- Sealed camera body that pans in a fork. Used to 5 m deep; 150 yearly.
- Datum: camera centre, on the vertical pan axis.
- Fork cheeks: 26.5 above and below.
- Trunnions, both ends: M10 × 0.75 with a 14.48 pilot and a 9 × 1 O-ring.
- Camera: 31 wide, 30 high, from 17 behind to 20 ahead; lens 26 across, to 33 ahead. Two self-sealing countersunk M2.5 screws, with an O-ring under the head, from above, 10 ahead, ±10 across.
- Window: glass 34.8 × 3, with a screwed M36 × 1 ring.
- Lamps close both sides, 22 out: M2.5 at 23.5 ahead, ±22 high, and 36 behind, ±12.5 high.
- Pan motor bracket, right side: M2.5 at ±13 along, 12.5 low; 2.5 mm dowels 5 higher. The motor fills 6 each way along.
- A 3 mm fork pin, 17 ahead of the axis when the camera looks forward, rises to 24 below centre and stops the pan at 138°.
- Laser with its own cell, on top, used looking ahead: three M2.5, at 34 ahead, ±15 across, and 31 ahead in the middle.

The camera is too big to go in through the window, so I open the block from side to side, and the lamps serve as lids. It is milled from 6061, 80 × 44 × 52 mm, with 0.5 mm to each cheek.

The opening is 52 × 41 mm, with a groove for 1 mm cord round each rim. On the right a 4.5 mm sill is left standing for the motor bracket, with an 18 mm gap for the motor.

Top and bottom walls are 5.5 mm thick. Each holds a 14.5 mm pilot bore, an O-ring seat and 3.2 mm of thread for a trunnion. Under the bottom runs an arc-shaped groove, 4 wide and 2.5 deep, which leaves 3 mm of wall; its ends meet the fork's pin and stop the pan both ways.

In front, the glass sits on a ledge with an O-ring groove, 7 mm in, behind 5 mm of thread. The top also has three blind M2.5 threads.

The model, in build123d:

```python
"""Pod."""

from functools import cache
from math import degrees
from build123d import *

X, Y, Z = Vector(1, 0, 0), Vector(0, 1, 0), Vector(0, 0, 1)
SIDES = (-1, 1)  # left, right
PITCH = {1.6: 0.35, 2: 0.4, 2.5: 0.45, 3: 0.5, 4: 0.7, 5: 0.8, 6: 1}
CLEAR = {1.6: 1.8, 2: 2.4, 2.5: 2.9, 3: 3.4, 4: 4.5, 5: 5.5, 6: 6.6}
GROOVE = {1: (1.5, 0.75), 1.5: (2, 1.15)}  # width and depth for each size of sealing cord
PRESS = 0.02
SEAL_LEAD = 1.5  # a cone of 27 degrees leads each lip seal onto its track: so long, and so much smaller across
PAN_SEAL = (16, 22, 5)
POD_FRONT, POD_REAR, POD_Y, POD_Z, POD_WALL, POD_ROOM, POD_CORNER = -41, 39, 22, 26, 5.5, (-21, 31), 5.2
POD_IN = POD_Z - POD_WALL
WINDOW_SEAT = -34
WINDOW_RING = 28.5
WING_SCREWS = [(x, s * z) for x, z in ((-23.5, 22), (36, 12.5)) for s in SIDES]
TRUNNION_THREAD, TRUNNION_PILOT, TRUNNION_GLAND = (10, 0.75), (PAN_SEAL[0] - SEAL_LEAD, POD_Z - 1), (10.6, POD_Z - 2.3)  # the pod's counterbores: diameter and floor
SILL_GAP = 9
SILL_TOP = -4
SILL_T = 4.5
PAN_EAR_SCREWS, PAN_EAR_DOWELS = ([(s * 13, z) for s in SIDES] for z in (-12.5, -7.5))
PAN_STOP, STOP_R, STOP_GROOVE = 138, 17, (4, 2.5)  # a pin in the lower cheek runs in an arc under the pod
CAMERA_SCREWS, BLANK_SCREWS = [(-10, -10), (-10, 10)], [(-34, -15), (-31, 0), (-34, 15)]


def on(at, z, x=None):
    """The place with its origin at a point and its z along a direction."""
    return Location(Plane(origin=at, z_dir=z, x_dir=x))


def drill(points, out, d, depth, lead=0.0):
    """Holes that open toward out, with a 45 degree lead-in."""
    with Locations(*[on(p, out) for p in points]):
        Cylinder(d / 2, depth, align=(Align.CENTER, Align.CENTER, Align.MAX), mode=Mode.SUBTRACT)
        if lead:
            Cone(d / 2, d / 2 + lead, lead, align=(Align.CENTER, Align.CENTER, Align.MAX), mode=Mode.SUBTRACT)


def tap_depths(d, screw_depth):
    """How deep the thread and its core hole go, for a screw that goes in so deep."""
    depth = round(screw_depth + 1.6 * PITCH[d], 1)
    return depth, round(depth + 1.7 * PITCH[d], 1)


def tap(points, out, d, screw_depth):
    """Blind threads."""
    for size, depth in zip((d, d - PITCH[d]), tap_depths(d, screw_depth)):
        drill(points, out, size, depth)


def sink(points, out, d, depth):
    """Clearance holes, countersunk for ISO 10642."""
    drill(points, out, CLEAR[d], depth, lead=1.12 * d - CLEAR[d] / 2)


def outline(corners):
    """A flat face from (x, y, corner radius)."""
    with BuildSketch() as shape:
        with BuildLine():
            Polyline(*[c[:2] for c in corners], close=True)
        make_face()
        for x, y, r in (c for c in corners if len(c) > 2 and c[2]):
            fillet(shape.vertices().sort_by_distance((x, y, 0))[0], r)
    return shape.sketch


def pad(shape, plane, start, end, mode=Mode.ADD):
    """Extrudes a flat shape between two levels of a plane."""
    extrude(plane.offset(start) * shape, end - start, dir=plane.z_dir, mode=mode)


def pocket(shape, plane, start, end):
    pad(shape, plane, start, end, Mode.SUBTRACT)


def panel(x0, x1, y0, y1, r=0):
    return outline([(x0, y0, r), (x1, y0, r), (x1, y1, r), (x0, y1, r)])


def groove(path, plane, level, cord):
    """The groove for a sealing cord along the rim of path, sunk into the face at that level."""
    width, depth = GROOVE[cord]
    face, rim = path.face(), path.face().outer_wire()
    ring = Face(rim.offset_2d(width / 2)) - Face(rim.offset_2d(-width / 2))
    pocket(ring, plane, level - depth, level)


SIDE_VIEW = Plane(origin=(0, 0, 0), x_dir=X, z_dir=-Y)  # draws (x, z); its levels are -y


def ring_path(d):
    with BuildSketch() as shape:
        Circle(d / 2)
    return shape.sketch


def stop_path():
    """The middle of the pod's stop groove; the pin is 1 narrower than the groove."""
    reach = PAN_STOP - degrees(0.5 / STOP_R)
    return Edge.make_circle(STOP_R, start_angle=180 - reach, end_angle=180 + reach)


def pod_seal():
    return panel(POD_ROOM[0] - 1.7, POD_ROOM[1] + 1.7, -POD_IN - 1.7, POD_IN + 1.7, POD_CORNER + 1.7)


@cache
def make_pod():
    """Middle block of the camera, open to both sides."""
    front, rear = POD_ROOM
    over_sill = outline([(front, SILL_TOP, 3.2), (-SILL_GAP, SILL_TOP, 1), (-SILL_GAP, -POD_IN, 3.2), (SILL_GAP, -POD_IN, 3.2), (SILL_GAP, SILL_TOP, 1), (rear, SILL_TOP, 3.2),
                         (rear, POD_IN, POD_CORNER), (front, POD_IN, POD_CORNER)])
    with BuildPart() as part:
        pad(panel(POD_FRONT, POD_REAR, -POD_Y, POD_Y), Plane.XY, -POD_Z, POD_Z)
        chamfer(part.faces().sort_by(Axis.X)[0].edges(), 2)
        pocket(panel(front, rear, -POD_IN, POD_IN, POD_CORNER), SIDE_VIEW, SILL_T - POD_Y, POD_Y)
        pocket(over_sill, SIDE_VIEW, -POD_Y, SILL_T - POD_Y)
        drill([(x, POD_Y, z) for x, z in PAN_EAR_SCREWS], Y, 2.5, SILL_T)
        drill([(x, POD_Y, z) for x, z in PAN_EAR_DOWELS], Y, 2.5 - PRESS, SILL_T)
        groove(pod_seal(), SIDE_VIEW, POD_Y, 1)
        groove(pod_seal(), Plane((0, 0, 0), x_dir=X, z_dir=Y), POD_Y, 1)
        drill([(POD_FRONT, 0, 0)], -X, 36, 5)  # M36 x 1
        drill([(POD_FRONT, 0, 0)], -X, 35, WINDOW_SEAT - POD_FRONT)
        drill([(POD_FRONT, 0, 0)], -X, 26.1, POD_ROOM[0] - POD_FRONT + 1)
        groove(ring_path(WINDOW_RING + 1.5), Plane((0, 0, 0), z_dir=-X), -WINDOW_SEAT, 1.5)
        for s in SIDES:
            drill([(0, 0, s * POD_Z)], s * Z, TRUNNION_PILOT[0], POD_Z - TRUNNION_PILOT[1])
            drill([(0, 0, s * TRUNNION_PILOT[1])], s * Z, TRUNNION_GLAND[0], TRUNNION_PILOT[1] - TRUNNION_GLAND[1], 0.2)
            drill([(0, 0, s * POD_Z)], s * Z, TRUNNION_THREAD[0], POD_WALL)
            tap([(x, s * POD_Y, z) for x, z in WING_SCREWS], s * Y, 2.5, 5)
        with BuildSketch(Plane.XY.offset(-POD_Z)) as arc:
            SlotArc(stop_path(), STOP_GROOVE[0])
        extrude(arc.sketch, STOP_GROOVE[1], dir=Z, mode=Mode.SUBTRACT)
        sink([(x, y, POD_Z) for x, y in CAMERA_SCREWS], Z, 2.5, POD_WALL)
        tap([(x, y, POD_Z) for x, y in BLANK_SCREWS], Z, 2.5, 6)  # for a laser with its own cell, used looking ahead
        drill([(x, y, POD_Z) for x, y in BLANK_SCREWS], Z, 2.5, 2, lead=1.55)
    return part.part


result = make_pod()
```
